One side of an exoskeleton actuator rocks on this pin, and an absolute encoder reads the angle from a magnet ring on the same pin. Ten a year.

Distances run outward from the actuator's middle plane, in mm:

- The actuator's aluminium ring has a 6 mm hole, open at its side face at 24. Within 11.5 of the middle a moving nut needs the room.
- A ball bearing, bore 6, sits from 27 to 33.
- A loose spacer, bore 6.2, follows from 33 to 43.5.
- The magnet ring, bore 6, sits from 43.5 to 50.5 and is held by its own set screw.

The bearing load is 500 N and reverses with every step; the motion is about 16 degrees. The pin must not turn or creep in the ring, and the magnet must run true to the bearing.

Bearing and magnet have to share one axis, so both sit on a single 6 mm diameter, turned in one setting from stainless 303. The tail is long for its thickness, so its outer end has a small centre hole for the tailstock.

The inner end is 7.03 mm, a press fit over 11 mm of the ring's hole. It stops at 13 from the middle, 1.5 short of the nut's room. The ring's designer is asked to open this hole from 6 to 7 mm, with a 0.3 mm chamfer at its mouth to clear the radius under the collar. A 9 mm collar from 24 to 27 stops the pin at the ring's face and gives the bearing's inner ring a shoulder without touching its outer ring.

The load acts 6 mm out from the ring's face: 500 × 6 = 3,000 N mm, and over the 21.2 mm³ modulus of a 6 mm inner end that would be 141 MPa. The short collar keeps this lever small. A 6 mm end is still too weak for a load that reverses: stainless 303 bears about 240 MPa when plain, but the edge of a press fit roughly halves that to 120, and 141 is some 18% over. That is why the inner end is thicker than the rest: 3,000 N mm over 33.7 mm³ is 89 MPa, about a quarter under. Where the 6 mm diameter leaves the collar, the load is only 3 mm away: 1,500 N mm, or 71 MPa. Radii of 0.2 mm ease both corners where the collar meets the pin, and are small enough to clear the bearing's own 0.3 mm corner. The pin ends at 51.5, 1 mm beyond the magnet ring, so the ring is supported over its full width.

The model, in CadQuery:

```python
"""Encoder pin."""

import cadquery as cq

LEAD_IN = 0.3
PIVOT_IN = 27
PIVOT_OUT = 34.5
MAGNET_T = 7
MAGNET_UP = 9
TRUNNION_W = 48
PIVOT_PIN_D = 6
ROOT_D = 7  # the ring's hole: a 6 mm root is too weak at the edge of the press fit
PIN_DEPTH = 11
COLLAR_D = 9
COLLAR_R = 0.2  # where the collar meets the pin
PRESS = 0.03
CENTRE_HOLE = (1.4, 1.2)  # for the tailstock


def trunnion_pin(end):
    r, root, c, start = PIVOT_PIN_D / 2, (ROOT_D + PRESS) / 2, LEAD_IN, TRUNNION_W / 2 - PIN_DEPTH
    return (
        cq.Workplane("XZ")
        .moveTo(0, start)
        .lineTo(root - c, start)
        .lineTo(root, start + 2 * c)
        .lineTo(root, TRUNNION_W / 2 - COLLAR_R)
        .tangentArcPoint((COLLAR_R, COLLAR_R))
        .lineTo(COLLAR_D / 2, TRUNNION_W / 2)
        .lineTo(COLLAR_D / 2, PIVOT_IN)
        .lineTo(r + COLLAR_R, PIVOT_IN)
        .tangentArcPoint((-COLLAR_R, COLLAR_R))
        .lineTo(r, end - c)
        .lineTo(r - c, end)
        .lineTo(CENTRE_HOLE[0] / 2, end)
        .lineTo(0, end - CENTRE_HOLE[1])
        .close()
        .revolve(360, (0, 0, 0), (0, 1, 0))
    )


end = PIVOT_OUT + MAGNET_UP + MAGNET_T + 1

result = trunnion_pin(end)
```
